- Sits inside a free-running wheel, between its two ball bearings, so that the axle's nut can be tightened without loading the balls.
- Datum: the wheel's inner face. The wheel is 8 mm wide with a 7.99 mm bore.
- Bearings: 4 x 8 x 3 mm with a 0.6 mm flange, pressed in from each side, 2.4 mm deep at nominal width. Width tolerance is 0 to -0.12 mm each. The second one is pressed until this part stops it, and its flange must not be forced against the wheel.
- Inner rings are 5.3 mm outside. Shields reach to 6.9 mm and lie 0.25 mm below the ring faces.
- Axle: 3.99 mm, pushed in after the bearings, so this part must not drop out of line.
- Clamp force about 1 kN. Dry indoor use. 4,000 a year.

Clamp force must go from inner ring to inner ring and touch nothing else. The nominal gap is 8 - 2 x 2.4 = 3.2 mm. I make the sleeve 3.5 mm long: the extra 0.3 mm covers both bearings' width tolerance, 0.24 mm together, so at nominal sleeve length the second flange stays clear of the wheel. With both bearings at their narrowest only 0.06 mm is left, and a usual ±0.1 mm on the sleeve's length would use that up. The drawings therefore hold the far end face of both sleeve and wheel within a 0.03 mm zone: 3.5 ±0.015 mm and 8 ±0.015 mm. At worst that leaves 0.06 - 2 x 0.015 = 0.03 mm.

Each end has a nose 5.5 mm across and 0.5 mm long. It bears on the inner ring and passes over the sunken shield without rubbing. Between the noses the body grows to 7.6 mm, so the wheel's bore holds it within 0.2 mm of centre and the axle finds the 4.1 mm hole.

On the ring's face, 1 kN over 8.9 mm² is 113 MPa. Free-cutting brass bar carries that and turns quickly with square ends.

The part in CadQuery (millimetres):

```python
"""Bearing sleeve. Its noses stand between the inner rings, so that the nut doesn't load the balls.

z = 0 is the end on the first bearing, nominally 2.4 mm in from the wheel's inner face; z points to the wheel's outer face.
"""

import cadquery as cq

WHEEL_W = 8
BEARING_W = 3
FLANGE_T = 0.6
SPACER_BORE = 4.1
SLEEVE_PLUS = 0.3  # covers the bearings' width tolerance, 0 to -0.12 each, so the outer flange stays clear of the wheel
SLEEVE_L = WHEEL_W - 2 * (BEARING_W - FLANGE_T) + SLEEVE_PLUS
SLEEVE_D, SLEEVE_NOSE = 7.6, 0.5  # the wheel's bore centres it for the axle
AXLE_HEAD_D = 5.5

sleeve = (
    cq.Workplane("XY")
    .circle(AXLE_HEAD_D / 2)
    .extrude(SLEEVE_L)
    .union(
        cq.Workplane("XY")
        .workplane(offset=SLEEVE_NOSE)
        .circle(SLEEVE_D / 2)
        .extrude(SLEEVE_L - 2 * SLEEVE_NOSE)
    )
    .faces(">Z")
    .workplane()
    .hole(SPACER_BORE)
)

result = sleeve
```
